This is the hinge pin of a dirt bike chain. All positions are from the chain's middle plane, along the pin.

From 0 to 5.0 mm each way it runs in a hardened bush with a 4.07 mm bore, which the press fit in the inner plates closes to 4.04 mm at its ends, swinging up to 36 degrees at each sprocket. From 5.1 to 6.9 mm each way it passes through a plate with a 3.9 mm H9 hole. It must not turn in these two plates, and they must never creep off its ends. The bike leaves 9.0 mm each side for everything.

The chain pulls 3,730 N in use and must not break below 16 kN. When the chain is scrapped, pin and bush together have worn by 0.25 mm. Dirt gets in and oil is irregular. We make 22.8 million of these a year, so they must be treated in bulk.

At 3.96 mm the pin is 0.06 mm tight in the plates and has 0.08 mm of play in the bush's ends and 0.11 mm between them, so one plain diameter serves both. Two shear planes give 24.6 mm², or 650 MPa at 16 kN. I expect it to shear near 18 kN; bending is still to be tested.

The steel is 16MnCr5, cropped from wire, carburised to about 60 HRC and ground centreless. The 0.35 mm case outlasts the wear allowed. Masking the ends is out of the question in bulk, so they are hard too and spread only a little when staked.

Each head is therefore small: 4.2 mm across the link, 0.12 mm a side over the pin, and 4.0 mm along it. Two flats sloping at 40 degrees form it. The heads stand 1.1 mm above the plates, which makes the pin 16.0 mm long.

The part in OpenSCAD (millimetres):

```openscad
// Pin.

$fn = 96;

INNER_WIDTH = 6.4; // size 420: 6.35 at least
PLATE_T = 1.8;
SIDE_PLAY = 0.1; // each side of an inner link
PIN_D = 3.96;
HEAD_L = 4.0; // a hard end spreads only a little, across the link
HEAD_W = 4.2;
HEAD_H = 1.1;
HEAD_EDGE = 0.3;
STAKE_LAND = 2.7;
STAKE_ANGLE = 40;
INNER_LINK = INNER_WIDTH + 2 * PLATE_T; // over the inner plates, which are pressed flush with the bushes
GRIP = INNER_LINK + 2 * SIDE_PLAY + 2 * PLATE_T; // over the outer plates
eps = 0.01;

// A pin's end, spread over the outer plate by two sloping flats that run along the link.
module staked_head() {
    top = GRIP / 2 + HEAD_H;
    drop = (HEAD_W - STAKE_LAND / 2) * tan(STAKE_ANGLE);
    difference() {
        hull()
            for (s = [1, -1])
                translate([0, s * (HEAD_W - HEAD_L) / 2, GRIP / 2]) {
                    cylinder(h = HEAD_H - HEAD_EDGE, d = HEAD_L);
                    cylinder(h = HEAD_H, d = HEAD_L - 2 * HEAD_EDGE);
                }
        for (s = [1, -1])
            rotate([90, 0, 90])
                linear_extrude(2 * HEAD_L, center = true)
                    polygon([
                        [s * STAKE_LAND / 2, top],
                        [s * STAKE_LAND / 2, top + eps],
                        [s * HEAD_W, top + eps],
                        [s * HEAD_W, top - drop]
                    ]);
    }
}

union() {
    cylinder(h = GRIP + 2 * eps, d = PIN_D, center = true);
    for (a = [0, 180])
        rotate([a, 0, 0])
            staked_head();
}
```
